This pinion sits on a servo motor and drives one of three gears that stand in a row on a common axis, 69 mm away. It belongs to the middle one. Distances are from the motor's flange.

- Motor shaft: 19 mm in diameter, ends at 40 mm, key 6 × 6 from 10 to 32 mm, M6 thread 18 deep in its end.
- Mating gear: 68 teeth, module 1.5, 20°, from 60 to 74 mm; backlash 0.06 mm.
- The nearer gear, 105 mm over its tips, lies from 38 to 52 mm. The farther one begins at 84 mm.
- The motor is fitted and removed with the pinion on it, and can be shifted sideways by 4 mm on the way.
- 6 N m at peak, both ways, 5,030 rpm, in grease.
- No machine here finishes hard teeth.
- Annual need: 1,500.

Centres of 69 mm with a 68-tooth mate give 24 teeth, 39 mm over the tips. They are 16 mm wide, 1 mm more than the mate at each side. The load is only 6 / 0.018 = 333 N, but the speed is high, so the steel is 16MnCr5, hobbed and case-hardened. The flanks go out to be honed.

The nearer gear leaves a radius of 69 − 52.5 = 16.5 mm for the hub. I make the hub 30 mm thick, which clears it by 1.5.

The shaft ends well short of the teeth. The ground bore stops there on a shoulder, and a long M6 screw through the solid front clamps the pinion against the shaft's end. Its head ends at 81 mm, before the farther gear. The keyway is cut to a sliding fit, so the pinion comes off without a puller. The bore is closed at 40 mm, so a broach can't pass, and a keyway that ended in solid steel would give a slotting tool no run-out. The bore therefore has a groove 26 mm in diameter from 34 to 40 mm, into which the keyway is slotted. The keyway's corners reach out to 25.3 mm, so the tool comes free there. That leaves 2 mm of hub around the groove, which 6 N m loads with only 3 MPa.

The model, in CadQuery:

```python
"""B pinion."""

import math
import cadquery as cq

LEAD = 0.5  # lead-in chamfer
KEY_PLAY = 0.06  # added to the keyway of a pinion that slides on a motor's shaft and is clamped by its end screw: it is slotted to D10, the sliding fit of DIN 6885
KEY_RELIEF = 26  # the groove at the closed end of that pinion's bore, into which the keyway is slotted
CLEAR = {6: 6.6}  # ISO 273
SHAFT, REACH = 19, 40  # of the motor
KEY_WIDTH, KEY_HEIGHT, KEY_DEPTH, KEY_END = 6, 6, 3.5, 32  # a parallel key on a shaft's +x side
SHAFT_SCREW = 6
HUB = 30

CASE_BACK = 90
WRIST_CENTRES = 69
PRESSURE_ANGLE, BACKLASH = 20, 0.06  # of a mesh, half of it off each gear
MODULE = 1.5
GEAR_TEETH, GEAR_START, GEAR_END = 68, 150, 164

# The pinion that meshes with the wrist gear
teeth = round(2 * WRIST_CENTRES / MODULE) - GEAR_TEETH
start = GEAR_START - CASE_BACK - 1
end = GEAR_END - CASE_BACK + 1
tip = MODULE * (teeth + 2) / 2
root = MODULE * (teeth / 2 - 1.25)


def tooth_half_angle(module, teeth, radius):
    """Half of what an involute tooth spans at that radius, in radians."""
    def involute(angle):
        return math.tan(angle) - angle

    pitch, pressure = module * teeth / 2, math.radians(PRESSURE_ANGLE)
    return (math.pi * module / 2 - BACKLASH / 2) / (2 * pitch) + involute(pressure) - involute(math.acos(min(1, pitch * math.cos(pressure) / radius)))


def spur_gap():
    """What the hob takes out between two teeth, centred on +x."""
    flank = []
    for k in range(7):
        radius = root + (tip + 0.2 - root) * k / 6
        angle = math.pi / teeth - tooth_half_angle(MODULE, teeth, radius)
        flank.append((radius * math.cos(angle), radius * math.sin(angle)))
    other = [(u, -v) for u, v in reversed(flank)]
    return (
        cq.Workplane("XY", origin=(0, 0, start - 0.1))
        .moveTo(*flank[0])
        .spline(flank[1:], includeCurrent=True)
        .lineTo(tip + 2, 0)
        .lineTo(*other[0])
        .spline(other[1:], includeCurrent=True)
        .close()
        .extrude(end - start + 0.2)
    )


# Hub, toothed rim, screw hole and relieved bore, as (radius, height)
bore = SHAFT / 2 + 0.005
points = [
    (bore, 5 + LEAD),
    (bore + LEAD, 5),
    (HUB / 2 - LEAD, 5),
    (HUB / 2, 5 + LEAD),
    (HUB / 2, start),
    (tip - LEAD, start),
    (tip, start + LEAD),
    (tip, end - LEAD),
    (tip - LEAD, end),
    (CLEAR[SHAFT_SCREW] / 2, end),
    (CLEAR[SHAFT_SCREW] / 2, REACH),
    (KEY_RELIEF / 2, REACH),
    (KEY_RELIEF / 2, KEY_END + 2),
    (bore, KEY_END + 2),
]
part = cq.Workplane("XZ").polyline(points).close().revolve(360, (0, 0, 0), (0, 1, 0))

# Teeth; one stands on +x
gap = spur_gap()
for k in range(teeth):
    part = part.cut(gap.rotate((0, 0, 0), (0, 0, 1), 360 * (k + 0.5) / teeth))

# Keyway; it runs out into the groove
keyway_top = SHAFT / 2 + KEY_HEIGHT - KEY_DEPTH + 0.3
keyway = cq.Workplane("XY").box(
    keyway_top, KEY_WIDTH + KEY_PLAY, KEY_END + 4, centered=(False, True, False)
)

result = part.cut(keyway)
```
